In a toy's battery box four AA cells lie side by side, head to tail. This piece joins one cell's plus pole to its neighbour's minus; three per toy make 180,000 a year.

Measured from the midpoint between the two cell axes, which are 15 mm apart:

- A plastic groove 0.5 wide runs along each end, its walls 14.1 to either side.
- The box's floor starts 7.35 away, is 1.25 thick and has a slot of 3.1 × 0.6 on the centre line.
- Toward the open side the grooves end 5.9 away.
- The minus side carries a coil spring of 5 outside and 4 inside diameter, soldered on and centred on the cell.
- The plus side must reach 0.8 toward the cell.
- Current up to 2.3 A; spring force 5 to 7 N.
- It must stay in while cells are changed, and must not rust or refuse solder.

Steel DC01, 0.4 mm thick, slides in a 0.5 mm groove and is stiff enough for a 7 N spring. Nickel plating keeps rust off and takes solder. At 180,000 a year it is blanked and embossed in a stamping die.

The plate is 28 mm wide, which leaves 0.1 mm at each end. Two equal buttons are pressed up 0.8 mm, 15 mm apart. One meets the plus pole. The other, 3.9 mm across at its foot, centres the spring's 4 mm bore for soldering. As both are alike, the spring can be soldered to either, and one stamping serves all three places.

A 3 mm tag passes through the slot. Its barbs add 0.35 mm on each side and catch 0.1 mm beyond the floor, so the plate stays in when a cell is pulled out. No wire joins here, so the tag is short and has no hole.

The model, in CadQuery:

```python
"""Link contact."""

import cadquery as cq

BOX_FLOOR = 16.6
BOX_TOP = 17.85
CELL_PITCH = 15
CELL_N = 9.25
STRIP_T = 0.4
CONTACT_W = 13
CONTACT_LOW = 5.5
TAG_W = 3
LINK_TAG_L = 3
TAG_BARB = 0.35
BUTTON_D, BUTTON_H = 2.3, 0.8  # meets a cell's plus, or centres a spring

CONTACT_HIGH = BOX_FLOOR - CELL_N


def tag_outline():
    """The tag goes through the box's floor, and its barbs catch beyond it."""
    neck, catch = TAG_W / 2, BOX_TOP + 0.1 - CELL_N
    barb = [(catch, neck), (catch, neck + TAG_BARB), (catch + 0.3, neck + TAG_BARB), (CONTACT_HIGH + LINK_TAG_L, neck - 0.2)]
    side = [(0, neck), *barb]
    return side + [(x, -y) for x, y in reversed(side)]


def contact():
    """A plate on z = 0 with x toward the box's floor, and an embossed button for each cell."""
    plate = (
        cq.Workplane("XY")
        .box(CONTACT_LOW + CONTACT_HIGH, CELL_PITCH + CONTACT_W, STRIP_T, centered=(False, True, False))
        .translate((-CONTACT_LOW, 0, 0))
        .edges("|Z and <X")
        .fillet(1)
        .edges("|Z and >X")
        .fillet(0.5)
    )
    tag = cq.Workplane("XY").polyline(tag_outline()).close().extrude(STRIP_T)
    cone = cq.Solid.makeCone(BUTTON_D / 2 + BUTTON_H, BUTTON_D / 2, BUTTON_H)
    buttons = (
        cq.Workplane("XY")
        .pushPoints([(0, -CELL_PITCH / 2), (0, CELL_PITCH / 2)])
        .eachpoint(lambda loc: cone.moved(loc))
    )
    return plate.union(tag).union(buttons.translate((0, 0, STRIP_T))).cut(buttons)


result = contact()
```
